Hung on an overhead conductor with a pole, this part carries a grounding cable while a screw lifts a jaw against the conductor.

Datum: screw axis x = 0, pointing up Y; y = 0 is 0.5 above the underside of the screw's boss.

- Round conductors of 4 to 38 mm, entering from -x and centred over the screw.
- Screw 5/8-8 Acme. The jaw's underside travels from y = 27 to 88.4. Its crown is 26.5 higher, its heel at x = 20.5, with cheeks 53 apart that straddle this part.
- Cable stud 5/8-11, 38.5 long with 5 of relief, shoulder 20.5. Its axis passes (54.5, 129), leaning 7° outward going down. A 1.2 washer and 9.5 nut go on top.
- Sleeved cable, 21.3 across, strapped at (66, 9). The strap's M5 screws are 22 either side, its feet 1.2 beyond the cable's axis.
- 10 kN of thrust; 27 kA for 15 cycles.
- Light, outdoors; 6,000 a year.

Weight on a pole points to aluminium, and 10 kN trying to open a C asks for strength, so this is A356, gravity die cast and treated to T6. The die parts on the plane of the C.

The spine's inner face is at x = 21.5, which leaves about 2 mm beside a 38 mm conductor. Its band is 51 wide and 6 thick. Alone it would see 800 MPa, so a web 19 to 24 mm thick backs it.

The seat is a 120 degree V whose flanks would meet at y = 117.5, and it centres every size. Teeth 0.9 deep are broached through it to bite through oxide. A horn leads the conductor in.

The screw's boss is 27.5 long. The terminal boss is faced to 26, so 21 mm of thread engages and the nut still fits on the stud. Below, a saddle of 10.5 radius holds the cable, and milled lands at x = 67.2 seat the strap's feet.

The model, in build123d:

```python
"""Clamp body."""

from math import radians, tan
from build123d import *

DRAFT, EDGE = 1.5, 1.5
FLANGE, FLANGE_HALF, HORN_HALF = 6, 25.5, 6
BOSS_R, BOSS_FLAT, BOSS_H, BOSS_PROUD = 12.5, 11.2, 26.5, 0.5
SPINE_X = 21.5
APEX_Y, VEE, BROW_X = 117.5, 30, -15.5  # ASTM F855 class B clamp; the V centres conductors of 4 to 38 over the screw
SHOULDER, APEX, BROW = [(x, APEX_Y - abs(x) * tan(radians(VEE))) for x in (SPINE_X, 0, BROW_X)]
THROAT, HORN = (-23, 94), (-65, 83)
INSIDE_RADII, CORNER_R = (12, 24, 5, 24, 9), 4
TEETH, TOOTH_PITCH, TOOTH_LAND, TOOTH_DEPTH, SEAT_STOCK = 20, 2.5, 0.7, 0.9, 1.7
WEB_GAP, WEB_HEEL, WEB_HALF, WEB_SWELL = 14.5, 54, 9.5, 1.4  # the web thickens as it narrows upward
BEAD, FOOT_BEAD_HALF, FOOT_SAG = 4, 12, 1.5
RIB_HALF, RIB_BEAD_HALF = 6, 9
RIB_FOOT, RIB_CREST, RIB_END = (-42.5, 92), (8, 130.5), (42, 123)
LEAN = 7
TERMINAL_AT, TERMINAL_R, TERMINAL_H, TERMINAL_REACH = (54.5, 129), 13.5, 26, 56
NUT_FACE_D, FERRULE_FACE_D, FACE_DEPTH = 30, 24, 0.4  # the terminal boss is tapped 5/8-11 UNC and faced at both ends
UNDERCUT_D = 80  # the sweep of the cutter that faces its underside
UNDERCUT_AT = (UNDERCUT_D - FERRULE_FACE_D) / 2
LEAD_IN_D = 16.5  # countersink for the eye screw
CABLE_X, SADDLE_Y, SADDLE_R, SADDLE_W, SADDLE_ROOT, SADDLE_HALF = 66, 9, 10.5, 19.5, 47, 16
EAR_FRONT, EAR_BACK, EAR_R, EAR_SPAN = 58, 65.5, 9, 22
LAND_W, LAND_STOCK = 10, 1.8  # the strap's feet are screwed down on a milled land on each ear
STRAP_SCREW_D, STRAP_SCREW_L = 5, 30
SCREW_D = 15.875
JAW_Y = 58
STUD_D = 15.875
STRAP_LIFT = 1.2
LAND_X = CABLE_X + STRAP_LIFT
TERMINAL = Pos(*TERMINAL_AT) * Rot(Z=LEAN)
FERRULE = TERMINAL * Pos(Y=-TERMINAL_H) * Rot(X=-90)
WEB_SIDE = Pos(Z=WEB_HALF) * Rot(X=WEB_SWELL)
UP = (Align.CENTER, Align.CENTER, Align.MIN)
DOWN = (Align.CENTER, Align.CENTER, Align.MAX)


def slope(angle):
    return tan(radians(angle))


def drafted(sketch, height, edge=0, taper=DRAFT, top=None):
    """A cast wall that rises from the parting with draft, rounded along its top, which may slant."""
    with BuildPart() as wall:
        extrude(sketch, height, dir=(0, 0, 1))
        draft(wall.faces().sort_by(Axis.Z)[1:-1], Plane.XY, taper)
        if top:
            split(bisect_by=top, keep=Keep.BOTTOM)
        if edge:
            fillet(wall.faces().sort_by(Axis.Z)[-1].edges(), edge)
    return wall.part


def inside_line():
    with BuildLine() as line:
        FilletPolyline((0, BOSS_H), (SPINE_X, BOSS_H), SHOULDER, APEX, BROW, THROAT, HORN, radius=INSIDE_RADII)
    return line.wire()


def on_seat(*places):
    """Points of the V, each given by its way from the apex and its depth into the metal."""
    line = inside_line()
    apex = line.param_at_point(line.closest_points(APEX)[0])
    spots = [(apex + along / line.length, depth) for along, depth in places]
    return [tuple(line @ at + (line % at).cross(Vector(0, 0, depth)))[:2] for at, depth in spots]


def serration():
    """The outline that the broach cuts straight through the V; a groove lies in the apex."""
    groove = (TOOTH_PITCH - TOOTH_LAND) / 2
    teeth = on_seat(*[((k - TEETH / 2) * TOOTH_PITCH + side, depth) for k in range(TEETH + 1) for side, depth in ((-groove, 0), (0, TOOTH_DEPTH), (groove, 0))])
    return [*teeth[1:-1], (-BOSS_R, HORN[1]), (BOSS_R, HORN[1])]


def half_seat():
    """The stock in the V that the teeth are cut from."""
    ways = [(k - TEETH / 2) * TOOTH_PITCH for k in range(0, TEETH + 1, 2)]
    with BuildSketch() as stock:
        Polygon(*on_seat(*[(along, FLANGE / 2) for along in ways], *[(-along, -SEAT_STOCK) for along in ways]), align=None)
    return drafted(stock.sketch, FLANGE_HALF)


def half_flange():
    """The wide band that lines the C; it narrows to the screw boss and to the horn's tip."""
    with BuildSketch() as band:
        with BuildLine():
            add(inside_line())
            offset(amount=FLANGE, side=Side.RIGHT)
        make_face()
        fillet(band.vertices().sort_by(Axis.X)[:2], FLANGE / 2 - 0.3)
        x, y, side = SPINE_X + FLANGE, BOSS_H - FLANGE, INSIDE_RADII[0] + FLANGE
        Polygon((x, y), (x, y + side), (x - side, y), align=None)
        fillet(band.vertices().sort_by_distance((x, y))[0], CORNER_R)
    with BuildPart() as flange:
        add(drafted(band.sketch, FLANGE_HALF))
        for y, reach, narrow, wide in ((HORN[1] - FLANGE, 45, (HORN[0] - 3, HORN_HALF), THROAT[0]),
                                       (0, BOSS_H + 10, (-1, BOSS_R - 1.5), SPINE_X - 6)):
            with BuildSketch(Plane.XZ.offset(-y)):
                with BuildLine():
                    edge = FilletPolyline(narrow, (wide, FLANGE_HALF), (wide + 10, FLANGE_HALF), radius=5)
                    Polyline(edge @ 1, (wide + 10, 2 * FLANGE_HALF), (narrow[0], 2 * FLANGE_HALF), narrow)
                make_face()
            extrude(amount=reach, dir=(0, 1, 0), mode=Mode.SUBTRACT)
        rim = [e for f in flange.faces() if f.normal_at().Z > 0.4 for e in f.edges()]
        fillet([e for e in rim if rim.count(e) == 1], EDGE)
    return flange.part


def half_ribs():
    """The beaded rib over the arch, and the web behind the spine with the bead along its foot."""
    top = (TERMINAL * Pos(-WEB_GAP, -TERMINAL_H / 2)).position
    heel = (WEB_HEEL, BEAD / 2)
    crest = Edge.make_three_point_arc(RIB_FOOT, RIB_CREST, RIB_END)
    foot = Edge.make_three_point_arc((BEAD / 2, BEAD / 2 + 1), (heel[0] / 2, BEAD / 2 - FOOT_SAG), heel)
    walls = []
    for arc, corners, side, bead_half in ((crest, [(SPINE_X, THROAT[1])], Plane.XY.offset(RIB_HALF), RIB_BEAD_HALF),
                                          (foot, [top, (BOSS_R / 2, top.Y)], Plane(WEB_SIDE), FOOT_BEAD_HALF)):
        with BuildSketch() as web:
            with BuildLine():
                add(arc)
                Polyline(arc @ 1, *corners, arc @ 0)
            make_face()
            fillet(web.vertices(), BEAD / 2)
        with BuildSketch() as bead:
            SlotArc(arc, BEAD)
        walls += [drafted(web.sketch, TERMINAL_R, EDGE, top=side), drafted(bead.sketch, bead_half, EDGE)]
    return walls


def half_saddle():
    """One arm of the cable saddle, with its ear."""
    tip = EAR_SPAN + EAR_R
    with BuildPart() as saddle:
        with BuildSketch(Plane.XZ) as plan:
            Polygon((SADDLE_ROOT, 0), (EAR_BACK, 0), (EAR_BACK - tip * slope(DRAFT), tip + 1), (EAR_FRONT + 0.5, tip + 1),
                    (EAR_FRONT, SADDLE_HALF), (SADDLE_ROOT + 0.5, FOOT_BEAD_HALF + 1), align=None)
            fillet(plan.vertices().filter_by_position(Axis.Y, 1, SADDLE_HALF), 3)
        extrude(amount=SADDLE_W, both=True)
        with BuildSketch(Plane.YZ) as side:
            Polygon((-SADDLE_W / 2, 0), (SADDLE_W / 2, 0), (EAR_R, tip), (-EAR_R, tip), align=None)
            fillet(side.vertices().group_by(Axis.Y)[-1], EAR_R - 0.5)
        extrude(amount=CABLE_X, dir=(1, 0, 0), mode=Mode.INTERSECT)
        rim = [e for f in saddle.faces() if abs(f.normal_at().X) < 0.001 for e in f.edges()]
        fillet([e for e in rim if rim.count(e) == 1 and e.center().Z > 0.5], EDGE)
        half, end = LAND_W / 2, EAR_SPAN + LAND_W / 2
        with BuildSketch(Plane.YZ.offset(EAR_FRONT + EDGE)) as land:
            Polygon((-half - end * slope(DRAFT), 0), (half + end * slope(DRAFT), 0), (half, end), (-half, end), align=None)
            fillet(land.vertices().group_by(Axis.Y)[-1], half - 0.5)
        extrude(amount=SADDLE_W)
        split(bisect_by=Plane((LAND_X + LAND_STOCK, 0, 0), z_dir=(-1, 0, -slope(DRAFT))))
    return Pos(Y=SADDLE_Y) * saddle.part


def half_boss(radius, height, reach):
    """A boss along Y with drafted ends; toward -X it is drawn out, or flattened, to reach."""
    with BuildSketch() as side:
        Rectangle(3 * (reach + radius), height)
    with BuildPart() as boss:
        with BuildSketch(Plane.XZ):
            Circle(radius)
            if reach > radius:
                Rectangle(reach + EDGE, 2 * radius, align=(Align.MAX, Align.CENTER))
        extrude(amount=height, both=True)
        add(drafted(side.sketch, 2 * radius), mode=Mode.INTERSECT)
        fillet([e for e in boss.edges() if e.center().Z > 1 and e.center().X > -reach and abs(e.center().Y) > 1], EDGE)
        split(bisect_by=Plane((-reach, 0, 0), z_dir=(1, 0, -slope(DRAFT))))
    return boss.part


def blend(body, near, radius):
    """Fills the inside corner that passes nearest to a point."""
    fillet(min(body.edges(), key=lambda e: e.distance_to(near)), radius)


def body_casting():
    line = inside_line()
    with BuildPart() as body:
        add(TERMINAL * Pos(Y=-TERMINAL_H / 2) * half_boss(TERMINAL_R, TERMINAL_H + 2 * FACE_DEPTH, TERMINAL_REACH))
        for wall in half_ribs():
            add(wall)
        with BuildSketch():
            with BuildLine():
                add(line)
                Polyline(HORN, (HORN[0], BOSS_H), (0, BOSS_H))
            make_face()
            offset(amount=FLANGE / 2, kind=Kind.INTERSECTION)
        extrude(amount=FLANGE_HALF, both=True, mode=Mode.SUBTRACT)
        add(half_flange())
        add(Pos(Y=BOSS_H / 2) * half_boss(BOSS_R, BOSS_H + 2 * BOSS_PROUD, BOSS_FLAT))
        blend(body, point(WEB_SIDE, SPINE_X + FLANGE, JAW_Y, 0), EDGE)
        blend(body, (SPINE_X, BEAD, WEB_HALF), 0.9)
        blend(body, (THROAT[0], SHOULDER[1], RIB_HALF), 2.5)
        blend(body, (RIB_CREST[0], RIB_CREST[1] - BEAD / 2, RIB_HALF), 1.4)
        blend(body, (SPINE_X, SHOULDER[1] + FLANGE, TERMINAL_R), 1)
        add(half_saddle())
        add(half_seat())
        mirror(about=Plane.XY)
    return body.part


def point(place, *xyz):
    return tuple((place * Pos(*xyz)).position)


with BuildPart() as body:
    add(body_casting())
    with BuildSketch():
        Polygon(*serration(), align=None)
    extrude(amount=FLANGE_HALF + 1, both=True, mode=Mode.SUBTRACT)
    Cylinder(SCREW_D / 2, 3 * BOSS_H, rotation=(90, 0, 0), mode=Mode.SUBTRACT)
    with Locations(Pos(Y=-1) * Rot(X=-90)):
        Cone(LEAD_IN_D / 2 + 1, 0, LEAD_IN_D / 2 + 1, align=UP, mode=Mode.SUBTRACT)
    with Locations(FERRULE):
        Cylinder(STUD_D / 2, TERMINAL_H, align=UP, mode=Mode.SUBTRACT)
        with Locations((UNDERCUT_AT, 0)):
            Cylinder(UNDERCUT_D / 2, 3, align=DOWN, mode=Mode.SUBTRACT)
        with Locations((0, 0, TERMINAL_H)):
            Cylinder(NUT_FACE_D / 2, 5, align=UP, mode=Mode.SUBTRACT)
    with Locations((LAND_X + LAND_STOCK, SADDLE_Y)):
        Box(2 * LAND_STOCK, SADDLE_W, 2 * (EAR_SPAN + EAR_R), mode=Mode.SUBTRACT)
    with Locations((CABLE_X, SADDLE_Y)):
        Cylinder(SADDLE_R, 2 * SADDLE_W, rotation=(90, 0, 0), mode=Mode.SUBTRACT)
        with Locations((0, 0, EAR_SPAN), (0, 0, -EAR_SPAN)):
            Cylinder(STRAP_SCREW_D / 2, STRAP_SCREW_L, rotation=(0, 90, 0), mode=Mode.SUBTRACT)

result = body.part
```
